- Clamps a braided air hose onto a barbed metal tail. One is used at the pen and one at the inlet fitting, so 10,000 a year for 5,000 pens.
- Datum: the fitting's face, 6.8 mm across, where the sleeve stops.
- Tail: a relief 5 mm across over the first 1.5 mm; M6 × 0.75 thread from there to 5.5 mm; then three barbs 5 mm across on a 4.4 mm root, their square backs at 7, 9.5 and 12 mm; end at 14.5 mm.
- Hose: 4 mm bore, 7.5 mm over the braid.
- The hose goes into the sleeve first and must stay there while the tail is screwed through.
- Load: 8 bar, about 10 N of pull from the pressure, plus tugs on the hose.
- Fitted with a spanner; handled daily in oily workshops.

One form serves both ends, turned from brass and chromed.

The first 5.5 mm is the M6 thread. Behind it is a 9 mm pocket for the hose, 7.8 mm across, with three saw-tooth ribs down to 6.9 mm. They bite 0.3 mm into the braid. Their ramps face the mouth, so the hose twists in, and their square backs resist its coming out while the tail is screwed through.

The rib backs are at 6.5, 9 and 11.5 mm, each 0.5 mm ahead of a barb. The barb pushes the hose wall out just behind the rib, which locks and seals it.

The outside is 9.5 mm, which leaves 0.85 mm of wall round the pocket. Two flats 8 mm apart take the spanner. They are cut only over the threaded end, where the wall below them is still 1 mm.

The part in FreeCAD (millimetres):

```python
"""Hose sleeve."""

import FreeCAD as App
import Part
from FreeCAD import Vector

EDGE = 0.3                                   # broken edges
CREST = 0.5
SLEEVE_THREAD = 6
SLEEVE_D, SLEEVE_L, SLEEVE_AF, SLEEVE_FLAT_L = 9.5, 14.5, 8, 3.8
TAIL_THREAD_L = 5.5
RIB_D = 6.9
SLEEVE_BORE = 7.8
TEETH = 3
TOOTH_PITCH = 2.5
TOOTH_GAP = 1
TOOTH_LAND = 0.2


def saw_teeth(root, crest, z):
    """Rows of the teeth that follow z: each has a gap, a square back that holds the hose, a land, and a ramp that lets it in."""
    backs = [z + TOOTH_GAP + k * TOOTH_PITCH for k in range(TEETH)]
    return [row for back in backs for row in ((root, back - TOOTH_GAP), (root, back), (crest, back), (crest, back + TOOTH_LAND))]


def section(rows):
    """The half section between an outline and the axis."""
    points = [(0, rows[0][1])] + [(d / 2, z) for d, z in rows] + [(0, rows[-1][1])]
    return Part.Face(Part.makePolygon([Vector(x, 0, z) for x, z in points + points[:1]]))


def two_flats(across, z, length):
    """The two faces that are milled away, at height z."""
    return [Part.makeBox(across, 2 * across, length, Vector(x, -across, z)) for x in (-1.5 * across, across / 2)]


SLEEVE_OUTSIDE = [(SLEEVE_D - 2 * CREST, 0), (SLEEVE_D, CREST), (SLEEVE_D, SLEEVE_L - EDGE), (SLEEVE_D - 2 * EDGE, SLEEVE_L)]
SLEEVE_RIBS = saw_teeth(SLEEVE_BORE, RIB_D, TAIL_THREAD_L)
SLEEVE_MOUTH = [(SLEEVE_BORE, TAIL_THREAD_L + TEETH * TOOTH_PITCH), (SLEEVE_BORE, SLEEVE_L - EDGE), (SLEEVE_BORE + 2 * EDGE, SLEEVE_L)]

sleeve = section(SLEEVE_OUTSIDE).revolve(Vector(0, 0, 0), Vector(0, 0, 1), 360)
sleeve = sleeve.cut(section(SLEEVE_RIBS + SLEEVE_MOUTH).revolve(Vector(0, 0, 0), Vector(0, 0, 1), 360))
sleeve = sleeve.cut(Part.makeCylinder(SLEEVE_THREAD / 2, SLEEVE_L))
for flat in two_flats(SLEEVE_AF, 0, SLEEVE_FLAT_L):
    sleeve = sleeve.cut(flat)

result = sleeve
Part.show(result)
```
